Two of these stand out from the back plate of a music lyre. They hold the ends of the pin on which its clip turns, and the folder rests on them. We need 10,000 a year.

Take the plate's front face, on the pillar's own axis, as datum. The plate is 1 mm thick with a 2.6 mm hole, open behind. The pin is 3 mm thick and crosses the axis 17 mm out, parallel to the plate. It comes from one side only, ends 0.6 mm past the axis when centred, and must stay captive. A 4.2 mm sleeve on the pin stops 2.35 mm short of the axis.

Folder and spring leg touch 2 mm above and below the axis. The leg, of 1.3 mm wire, passes 6 mm out and pushes up with 21 N when the clip is open. The pin then pushes down with 21 N and toward the plate with 19 N. Visible, and wet at times.

A blind hole holds the pin without any nut or rivet, so the pillar ends in a 5.4 mm ball, drilled 3.1 mm from one side. The full bore runs 0.9 mm past the centre, which leaves the pin 0.3 mm of play at each end and 1.15 mm of wall round it.

The rest is turned from C260 brass, ductile enough to peen. A 4 mm shank puts folder and spring leg at their heights. It carries a 5 mm bead and narrows toward 3 mm below the ball.

A 2.5 mm spigot goes through the plate and is peened to 3.8 mm behind it, while the shank's shoulder seats in front. The spring and pin forces make a couple of 21 N x 11 mm = 231 N mm. Even if the spigot took all of it without help from the shoulder, it would see 150 MPa.

The part in FreeCAD (millimetres):

```python
"""Pillar. The ball has a blind hole at +y for the pin; the spigot is peened over behind the plate."""

from math import radians, tan

import FreeCAD as App
import Part
from FreeCAD import Vector

PLATE_T = 1
PILLAR_L = 17
PILLAR_D, PILLAR_NECK_D, BALL_D, COVE_R = 4, 3, 5.4, 0.6
BEAD_D, BEAD_Z, BEAD_R = 5, 8.8, 1.2
SPIGOT_D = 2.5
PEEN_D, PEEN_H = 3.8, 0.7
PIN_HOLE = 3.1
PIN_SEAT = 0.9
DRILL_POINT = 118

# Above the shoulder: shank, bead, taper and ball.
shank = Part.makeCylinder(PILLAR_D / 2, BEAD_Z)
bead_x = BEAD_D / 2 - BEAD_R
bead_bottom = Vector(bead_x, 0, BEAD_Z - BEAD_R)
bead_top = Vector(bead_x, 0, BEAD_Z + BEAD_R)
bead_wire = Part.Wire([
    Part.Arc(bead_bottom, Vector(BEAD_D / 2, 0, BEAD_Z), bead_top).toShape(),
    Part.LineSegment(bead_top, bead_bottom).toShape(),
])
bead = Part.Face(bead_wire).revolve(Vector(0, 0, 0), Vector(0, 0, 1), 360)
taper = Part.makeCone(
    PILLAR_D / 2, PILLAR_NECK_D / 2, PILLAR_L - BALL_D / 3 - BEAD_Z, Vector(0, 0, BEAD_Z)
)
ball = Part.makeSphere(BALL_D / 2, Vector(0, 0, PILLAR_L))

# Coves on both sides of the bead and under the ball.
pillar = shank.multiFuse([bead, taper, ball])
cove_edges = [
    e for e in pillar.Edges
    if e.BoundBox.ZLength < 0.1 and 1 < e.BoundBox.ZMin < PILLAR_L
]
pillar = pillar.makeFillet(COVE_R, cove_edges)

spigot = Part.makeCylinder(SPIGOT_D / 2, PLATE_T, Vector(0, 0, -PLATE_T))
peen = Part.makeCylinder(PEEN_D / 2, PEEN_H, Vector(0, 0, -PLATE_T - PEEN_H))

point = PIN_HOLE / 2 / tan(radians(DRILL_POINT / 2))
pin_hole = Part.makeCylinder(
    PIN_HOLE / 2, PIN_SEAT + BALL_D, Vector(0, -PIN_SEAT, PILLAR_L), Vector(0, 1, 0)
).fuse(
    Part.makeCone(
        0, PIN_HOLE / 2, point, Vector(0, -PIN_SEAT - point, PILLAR_L), Vector(0, 1, 0)
    )
)

result = pillar.multiFuse([spigot, peen]).cut(pin_hole)
Part.show(result)
```
